Coordinates: y backward from the table's front edge, z up from the shop floor, in mm.
- Job: close the inner side of a cabinet leg and carry one slide of the keyboard drawer.
- Leg's front sheet, outer face: corners (−32, 712), (46, 518), (−58, 152), (50, 116), rounded to 350 and 95.
- Fascia: 2 thick, outer face through (−16, 672), its top leaning back 12°.
- Front wall: rear face at y 102. Floor sheet: top at z 118. Table underside: z 788.
- Front frame tube: y 102 to 152, z 728 to 778.
- Slide: 300 long from y 30, centred on z 612, M4 threads at y 190 and 310.
- Load: 100 N down at y −230 with the drawer out.
- Indoors; 200 a year, half for each side.

Apart from the slide, the neighbours meet this part at its edges, so a flat laser-cut sheet does everything: 2 mm DC01, welded in and painted with the cabinet. The cut gives the wavy front edge at no extra cost, and one shape serves both legs.

The front edge follows the leg sheet's outer face, so the two meet at a corner that can be welded. Behind the fascia it stays 0.3 mm clear. The top ends at z 787, 1 mm under the table.

The slide's screws lie behind the front wall, so an arm reaches back to y 335. Its upper edge starts under the frame tube, where it is welded. With the drawer out, 100 N acts 420 mm ahead of the front screw, which makes 42 N m. The arm is 176 mm deep there, so the stress is only about 4 MPa. Two 4.5 mm holes take the M4 screws.

The model, in CadQuery:

```python
"""Cheek. Inner side of a leg; its rear arm carries a drawer slide.

Drawn flat: x is the brief's y, y is the brief's z, and the thickness runs along z."""

from math import cos, radians, sin
import cadquery as cq

RIGHT = (1, 0, 0)
CLEAR = {3: 3.4, 4: 4.5, 5: 5.5, 6: 6.6, 8: 9}
SKIN = 2
FRONT_WALL_Y = 100
CASTER_H = 104
CASTER_PAD_T = 12
FLOOR_Z = CASTER_H + CASTER_PAD_T
TUBE = 50
POST_H = 660
FRAME_BOTTOM = FLOOR_Z + SKIN
FRAME_TOP = FRAME_BOTTOM + POST_H
PAD_T = 10
SKIN_TOP = FRAME_TOP + PAD_T - 1
FASCIA_Y, FASCIA_Z, FASCIA_TILT = -16, 672, 12
FASCIA = cq.Plane((0, FASCIA_Y, FASCIA_Z), xDir=RIGHT, normal=(0, -cos(radians(FASCIA_TILT)), sin(radians(FASCIA_TILT))))
LEG_LINE, LEG_RADII = [(-32, 712), (46, 518), (-58, 152), (50, FLOOR_Z)], (350, 95)
SEAM = 0.3
SLIDE_Y = 30
SLIDE_Z = 612
SLIDE_L = 300
SLIDE_CHEEK_HOLES = (160, 280)


def behind(points, radii, rear):
    """The plate between a bent line with rounded corners and the upright line at rear."""
    outline = points + [(rear, points[-1][1]), (rear, points[0][1])]
    plate = cq.Workplane("XY").polyline(outline).close().extrude(SKIN)
    for (x, y), radius in zip(points[1:], radii):
        plate = plate.edges(cq.selectors.NearestToPointSelector((x, y, SKIN / 2))).fillet(radius)
    return plate


def box_in(x, y):
    """A rectangular plate between two values on each axis."""
    return cq.Workplane("XY").box(x[1] - x[0], y[1] - y[0], SKIN, centered=False).translate((x[0], y[0], 0))


def in_fascia(up, depth):
    """The (y, z) of a point so far up the fascia and so deep behind it."""
    p = FASCIA.toWorldCoords((0, up, -depth))
    return p.y, p.z


inside = FRONT_WALL_Y + SKIN
fascia_gap = (
    cq.Workplane("XY")
    .polyline([in_fascia(u, d) for u, d in ((-20, -40), (-20, SKIN + SEAM), (150, SKIN + SEAM), (150, -40))])
    .close()
    .extrude(SKIN)
)

arm, under = SLIDE_Y + SLIDE_L + 5, FRAME_TOP - TUBE
slide_arm = (
    cq.Workplane("XY")
    .polyline([(inside, 500), (arm, SLIDE_Z - 25), (arm, SLIDE_Z + 25), (inside + TUBE, under), (inside, under)])
    .close()
    .pushPoints([(SLIDE_Y + y, SLIDE_Z) for y in SLIDE_CHEEK_HOLES])
    .circle(CLEAR[4] / 2)
    .extrude(SKIN)
)

cheek = (
    behind(LEG_LINE, LEG_RADII, inside)
    .union(box_in((-10, inside), (FASCIA_Z, SKIN_TOP)))
    .cut(fascia_gap)
    .cut(box_in((0, inside), (FLOOR_Z - 1, FRAME_BOTTOM)))
    .union(slide_arm)
)

result = cheek
```
